Two screws hold the free edge of a sheet-steel cabinet door. Electricians undo them with a flat screwdriver and must not be able to lose them.
- Door: 1.52 mm thick, with a 6.4 mm hole. The rim behind it makes the door 13 mm deep in all.
- Room on the inner face: flat for 5.9 mm round the hole's axis, then the rim's bend begins.
- Cabinet: M6 thread, starting level with the rim's rear edge. Engage it by about 10 mm.
- When undone, the screw stays in the door and its tip must not stand out behind the rim, where it would scratch the cabinet as the door swings.
- Load: a 150 N pull at the door's edge, possibly on one screw alone.
- Indoors, opened now and then.
- 6,000 a year.

To stay in the door yet leave the cabinet's thread, the screw needs a free stroke as long as its engagement, 10 mm. Its length follows: 13 mm of door plus 10 mm of thread makes 23 mm under the head. Drawn out fully, the tip is level with the rim's rear edge. Without a spring, an undone screw can slide back in, and its tip then stands up to 10 mm out behind the rim. So a bought light conical spring between head and door holds it out: three turns of 0.5 mm spring steel wire, 6.5 mm inside at the small end, 11 mm outside at the large end and 15 mm long when free. With the head 10 mm off the door it still pushes with over 1 N, and the screw weighs less than 0.1 N. Its turns lie one inside the next, so it closes flat to one wire's thickness. It takes 0.5 mm of the engagement and leaves 9.5 mm.

A bought 5 mm retaining clip in a groove keeps it captive. The groove starts 11.52 mm below the head, which is the stroke plus the door's sheet, so the clip meets the inner face just as the thread comes free. The clip is 11 mm across and fits inside the rim's bend.

The groove leaves a 5 mm core, and the M6 thread slightly less, 4.77 mm or 17.9 mm². Even with 150 N on one screw that is only 8 MPa, so soft C10C is strong enough. It is cold headed, with thread and groove rolled, then zinc plated.

The 11 mm head covers the hole by 2.3 mm all round. It is 5 mm high, with a slot 1.4 mm wide and 2 mm deep.

CAD program (build123d, mm):

```python
"""Door screw."""

from build123d import *

GA16 = 1.52
HEAD_D, HEAD_H, HEAD_EDGE, SLOT_W, SLOT_DEPTH = 11, 5, 1, 1.4, 2
STUD_RISE = 10
DOOR_RIM = 13
DOOR_SHANK = 6
DOOR_SCREW_L = STUD_RISE + DOOR_RIM
CLIP_D = 5
CLIP_T = 0.7
UP = (Align.CENTER, Align.CENTER, Align.MIN)
DOWN = (Align.CENTER, Align.CENTER, Align.MAX)


def slotted_head():
    with BuildPart(mode=Mode.PRIVATE) as head:
        Cylinder(HEAD_D / 2, HEAD_H, align=UP)
        fillet(head.edges().sort_by(Axis.Z)[-1], HEAD_EDGE)
        with Locations((0, 0, HEAD_H)):
            Box(HEAD_D, SLOT_W, SLOT_DEPTH, align=DOWN, mode=Mode.SUBTRACT)
    return head.part


with BuildPart() as screw:
    add(slotted_head())
    Cylinder(DOOR_SHANK / 2, DOOR_SCREW_L, align=DOWN)  # a conical spring round it holds the undone screw out
    with BuildSketch(Plane.XY.offset(-STUD_RISE - GA16)):  # groove for a DIN 6799 clip
        Circle(DOOR_SHANK)
        Circle(CLIP_D / 2, mode=Mode.SUBTRACT)
    extrude(amount=-CLIP_T - 0.05, mode=Mode.SUBTRACT)

result = screw.part
```
